- Closes the outer side of a drive housing and the lower outer corner of its end.
- Datum: the gearbox's middle; x toward the housing's end, y outward, z up. The base plate's top is at z = −124.
- End: the gearbox has an M8 thread in its face x = 72, at y 42.5, z −80. A tie with an M5 thread meets the same plane at y 74, z −98.
- Top: a removable hood's underside lies at z = 72. Its two M5 countersunk screws come down at (−5, 80) and (−5, 42). The gearbox reaches out to y = 51.5; its top is sunk to z = 64 between x = ±30. The hood also has an end wall on the plane x = 72, whose edge runs through (y, z) = (94.5, −36), (87.5, −36), (17, −76.5) and (17, −123.5).
- Side: an encoder board, 40 × 66 mm about the axis, must come out through an opening, which a flat cover closes with four M5 screws.
- Next to it a panel's inner face lies at y = 114, with M5 screws at x −116, z −10 and −69. From z = −3 up, the panel's top edge is folded inward; its top lies at z = 7.
- Kicks of 300 N; 300 a year.

All of these faces can be folded from one blank, so I use 5 mm S235, laser-cut and bent, rather than a welded box. At 5 mm the sheet takes M5 threads directly for cover, panel and hood.

The side's outer face is at y = 105. Its opening is 90 × 124 mm, enough for the board and for a hand's fingers beside it. One edge folds round the end and has clearance holes for the gearbox's M8 and the tie's M5 screws.

The upper edge folds in under the hood as a 28 mm lip. The screw at y = 42 lies over the gearbox, so a tongue 30 mm wide runs on into the sunk top. It is 5 mm thick under z = 72, which leaves 3 mm above the gearbox.

On the other edge two shallow bends step the sheet out by 9 mm. They end in a tab whose outer face is the panel's seat at y = 114.

The part in build123d (millimetres):

```python
"""Frame right."""

import math
from functools import cache
from build123d import *

GEAR_X = 333
SHEET = 5
BEND_R = 5
BEND_OUT = BEND_R + SHEET
GAP = 0.5  # between panels that meet
CLEAR = {3: 3.4, 4: 4.5, 5: 5.5, 6: 6.6, 8: 9, 10: 11}  # ISO 273 medium
GEAR_HALF = 72
GEAR_HOLE_Y = 42.5
GEAR_HOLE_LOW = -80
BASE_TOP = -124
HOOD_OUT = 100
DECK_Z = 7  # top of the panel's folded-in edge; the tab stays under its bend
SEAM = [(HOOD_OUT - BEND_R, -37), (88, -37), (18, -77), (18, BASE_TOP + GAP)]  # hood against frame, in the end wall
LIP_SCREWS, LIP_TONGUE = [(-5, 80), (-5, 42)], (30, 62)  # hood to frame; the tongue that takes the inner one, wide and long
FRAME_KNEE, FRAME_TAB = (-83, -106), 23
COVER_SCREWS = [(x, z) for x in (-65, 53) for z in (57.5, -108)]
ANGLE_Y = 74
ANGLE_SCREW = 26
PANEL_Y = 114
PANEL_SCREWS = [(217, -10), (217, -69)]
SUBTRACT = Mode.SUBTRACT


def outline(*corners):
    """A face through corners (x, y), or (x, y, radius) where they are rounded."""
    face = Face(Wire.make_polygon([c[:2] for c in corners]))
    for x, y, radius in (c for c in corners if len(c) == 3):
        face = face.fillet_2d(radius, [face.vertices().sort_by_distance((x, y, 0))[0]])
    return face


def symmetric(*half):
    """The corners of one half, and their mirror images across x = 0."""
    return [*half, *((-c[0], *c[1:]) for c in reversed(half) if c[0])]


def fold(flat, a, b, angle, t=SHEET, r=BEND_R):
    """Bends the sheet that stands on plane flat, along its edge a to b, upward by angle. Gives the plane of the next
    flat: x along the bend from a, y away from it. The sheet so far lies to the right of a to b."""
    start, end = flat.from_local_coords(a), flat.from_local_coords(b)
    edge = Plane(start, x_dir=end - start, z_dir=flat.z_dir)
    centre = start + flat.z_dir * (t + r if angle > 0 else -r)
    axis = Axis(centre, edge.x_dir * math.copysign(1, angle))
    section = Face(Wire.make_polygon([start, end, end + flat.z_dir * t, start + flat.z_dir * t]))
    add(Solid.revolve(section, abs(angle), axis))
    turn = Axis((0, 0, 0), axis.direction)
    return Plane(centre + (start - centre).rotate(turn, abs(angle)), edge.x_dir, edge.z_dir.rotate(turn, abs(angle)))


def setback(radius, angle):
    """From the sharp corner of two faces to the start of their bend."""
    return radius * math.tan(math.radians(angle / 2))


def onto(plane, *corners):
    """Corners (x, y, z), or (x, y, z, radius), as they lie on a sketch plane."""
    return [(*tuple(plane.to_local_coords(Vector(c[:3])))[:2], *c[3:]) for c in corners]


def holes(d, places):
    with Locations(*places):
        Circle(d / 2, mode=SUBTRACT)


@cache
def make_frame_right():
    """A housing's outer side: it wraps the lower corner of the end wall, and steps out to carry the side panel."""
    side = Plane.XZ.offset(-HOOD_OUT - SHEET)
    low, high, knee = BASE_TOP + GAP, GEAR_HALF - BEND_OUT, GEAR_HALF - BEND_R
    run, step = FRAME_KNEE[0] - FRAME_KNEE[1], PANEL_Y - HOOD_OUT - SHEET
    angle = math.degrees(math.atan2(step, run))
    start = FRAME_KNEE[0] + setback(BEND_R, angle)
    slant = math.hypot(run, step) - setback(BEND_R + BEND_OUT, angle)
    ledge, brow = DECK_Z - BEND_OUT - GAP, 16
    with BuildPart() as frame:
        with BuildSketch(side):
            add(outline((start, low), (knee, low), (knee, high), (start, high)))
            with Locations((-6, -20)):
                RectangleRounded(90, 124, 12, mode=SUBTRACT)  # to the encoder
            holes(5, COVER_SCREWS)
        extrude(amount=SHEET)

        end = fold(side, (knee, SEAM[0][1]), (knee, low), 90)
        with BuildSketch(end):
            add(outline(*onto(end, (0, *SEAM[0]), (0, *SEAM[1], 6), (0, *SEAM[2], 6), (0, *SEAM[3]), (0, SEAM[0][0], low))))
            holes(CLEAR[8], onto(end, (0, GEAR_HOLE_Y, GEAR_HOLE_LOW)))
            holes(CLEAR[5], onto(end, (0, ANGLE_Y, BASE_TOP + ANGLE_SCREW)))
        extrude(amount=SHEET)

        lip = fold(side, (-60, high), (50, high), 90)  # under the hood
        with BuildSketch(lip):
            with Locations((110 / 2, 0)):
                add(outline(*symmetric((110 / 2, 0), (110 / 2, 28, 6), (LIP_TONGUE[0] / 2, 28, 6), (LIP_TONGUE[0] / 2, LIP_TONGUE[1], 6))))
            holes(5, onto(lip, *[(x, y, 0) for x, y in LIP_SCREWS]))
        extrude(amount=SHEET)

        ramp = fold(side, (start, low), (start, high), -angle)
        with BuildSketch(ramp):
            add(outline((0, 0), (high - low, 0), (high - low, 7), (brow - low, slant), (0, slant)))
        extrude(amount=SHEET)
        tab = fold(ramp, (0, slant), (brow - low, slant), angle)
        with BuildSketch(tab):
            add(outline((0, 0), (brow - low, 0), (ledge - low, 6), (ledge - low, FRAME_TAB, 3), (0, FRAME_TAB, 3)))
            holes(5, onto(tab, *[(x - GEAR_X, 0, z) for x, z in PANEL_SCREWS]))
        extrude(amount=SHEET)
    return frame.part


result = make_frame_right()
```
